A benchtop liquid dispenser needs an upright wall round its chassis, 200 a year, wiped with 70% ethanol and touched daily. Measured from the front's middle at bench level, it sits flush under a lid of 471 x 575 mm with R43 corners, whose underside is an R706 arc about a cross axis 390 mm back and 365 mm below the bench and whose rear edge swings down past the wall; doors and buttons fill a front opening of 314 x 131 mm centred 113.5 mm up. The rear takes a mains inlet (27.5 x 47.5 mm, 110 right, 100 up), ports (44 x 24 mm, 110 left, 225 up), a 14 mm air fitting (135 right, 215 up), a 60 mm fan (30 left, 232 up) whose air leaves near the floor, two hinge posts 160.5 mm either side of the middle, each held by pairs of M4 screws 116 and 306 mm up and loading it with 7.9 N·m, and an M4 earth screw (170 right, 55 up), which bonds the metal wall to the mains' earth. The lower edge is 7.5 mm up; a floor frame is welded into it, and the chassis is screwed to that.

The wall is one 2 mm sheet of 5052, laser-cut flat with every opening in it, rolled at four corners and welded at the rear. At 200 a year a housing mould would not pay. The R43 corners are over 20 times the sheet's thickness, so they roll without cracking.

The top edge follows an R705 arc, which leaves a 1 mm seam under the lid. At the rear the seam opens to about 2 mm, because the lid's edge swings past there.

Each hinge post gets two pairs of screw holes 190 mm apart. That turns its moment into 7.9 N·m / 0.19 m = 42 N on a pair, which thin sheet can take.

Air enters through six slots of 54 x 4 mm at the fan and leaves through twelve, centred 70 mm above the bench, so the outlet has twice the inlet's area. The upper and lower edges are rounded to R0.5 on both faces, for hands and for the powder coat; the front opening and the slots are rounded on the outer face only. Their inner edges are drawn square, and must be rounded to R0.5 too before the wall is coated, as hands reach in through the opening. Powder coat insulates, so the inner face must be masked in a 10 mm circle round the earth screw's hole, where the earth terminal needs bare metal.

The model, in build123d:

```python
"""Shell."""

from build123d import *

WIDTH, DEPTH, CORNER, WALL, SHELL_Z = 471, 575, 43, 2, 7.5
ARCH_R, ARCH_Y, ARCH_Z = 710, 390, -365  # the lid's top face and its axis
LID_T, SEAM, EDGE_R = 4, 1, 0.5
OPENING_W, OPENING_H, OPENING_R, OPENING_Z = 314, 131, 20, 113.5
RIB_X = 170
RIB_T = 6
RIB_PLAY = 0.5
PIVOT_H = 10
POST_W = 12
POST_END = 21
HINGE = (DEPTH - WALL - PIVOT_H, 285)
STRUT_FOOT = (HINGE[0], 137)
INLET_AT, FAN_AT, PORTS_AT, AIR_AT, VENTS_AT = (110, 100), (-30, 232), (-110, 225), (135, 215), [(-70, 70), (10, 70)]
INLET_CUT, PORTS_CUT, VENT_SLOT, FAN_PITCH, SHELL_EARTH = (27.5, 47.5), (44, 24), (54, 4), 50, (170, 55)
RIGHT = (1, 0, 0)
BACK = (0, 1, 0)
FRONT = (0, -1, 0)
DOWN = (0, 0, -1)
SIDES = (-1, 1)


def facing(at, z, x=None):
    return Plane(at, x_dir=x or (BACK if z[0] else RIGHT), z_dir=z).location


POSTS = [facing((s * (RIB_X - (RIB_T + POST_W) / 2 - RIB_PLAY), DEPTH - WALL, HINGE[1]), FRONT) for s in SIDES]
POST_SCREWS = [Pos(7 * s, y) for s in SIDES for y in (POST_END, STRUT_FOOT[1] - HINGE[1] - POST_END)]


def arch(radius):
    return Solid.make_cylinder(radius, 2 * WIDTH, Plane((-WIDTH, ARCH_Y, ARCH_Z), x_dir=DOWN, z_dir=RIGHT))


def plan(inset):
    with BuildPart() as prism:
        with BuildSketch(Plane((0, DEPTH / 2, SHELL_Z))):
            RectangleRounded(WIDTH - 2 * inset, DEPTH - 2 * inset, CORNER - inset)
        extrude(amount=ARCH_R)
    return prism.part.solid()


def each(places, shape):
    return [place * shape for place in places]


def cut_shell():
    under_lid = arch(ARCH_R - LID_T - SEAM)
    middle = plan(WALL / 2) & under_lid & Pos(0, -4) * under_lid  # the seam opens to 2 at the rear, where the lid swings past
    walls = [Solid.thicken(face, s * WALL / 2) for face in middle.faces() if abs(face.normal_at().Z) < 0.01 for s in SIDES]
    with BuildPart() as shell:
        add(walls)
        with BuildSketch(Plane.XZ):
            with Locations((0, OPENING_Z)):
                RectangleRounded(OPENING_W, OPENING_H, OPENING_R)
        extrude(amount=-WALL, mode=Mode.SUBTRACT)
        with BuildSketch(Plane.XZ.offset(-DEPTH)):  # inlets, ports, fan, vents, earth and hinge screws
            with Locations(INLET_AT):
                Rectangle(*INLET_CUT)
            with Locations(PORTS_AT):
                Rectangle(*PORTS_CUT)
            with Locations(AIR_AT):
                Circle(7.2)
            with Locations(FAN_AT, *VENTS_AT), GridLocations(0, 7, 1, 6):
                SlotOverall(*VENT_SLOT)
            with Locations(FAN_AT), GridLocations(FAN_PITCH, FAN_PITCH, 2, 2):
                Circle(2.6)
            with Locations(SHELL_EARTH, *[(p.position.X, p.position.Z) for screw in POST_SCREWS for p in each(POSTS, screw)]):
                Circle(2.25)
        extrude(amount=WALL, mode=Mode.SUBTRACT)
    return shell.part


with BuildPart() as shell:
    add(cut_shell())
    walls = shell.faces().filter_by(lambda face: face.area > 5000)
    outlines = [edge for wall in walls for edge in wall.outer_wire().edges() if abs(edge.tangent_at().Z) < 0.9]
    front, *_, rear = walls.sort_by(Axis.Y)
    openings = front.inner_wires() + rear.inner_wires().filter_by(lambda wire: wire.bounding_box().size.X > VENT_SLOT[0] - 1)
    fillet(outlines + openings.edges(), EDGE_R)

result = shell.part
```
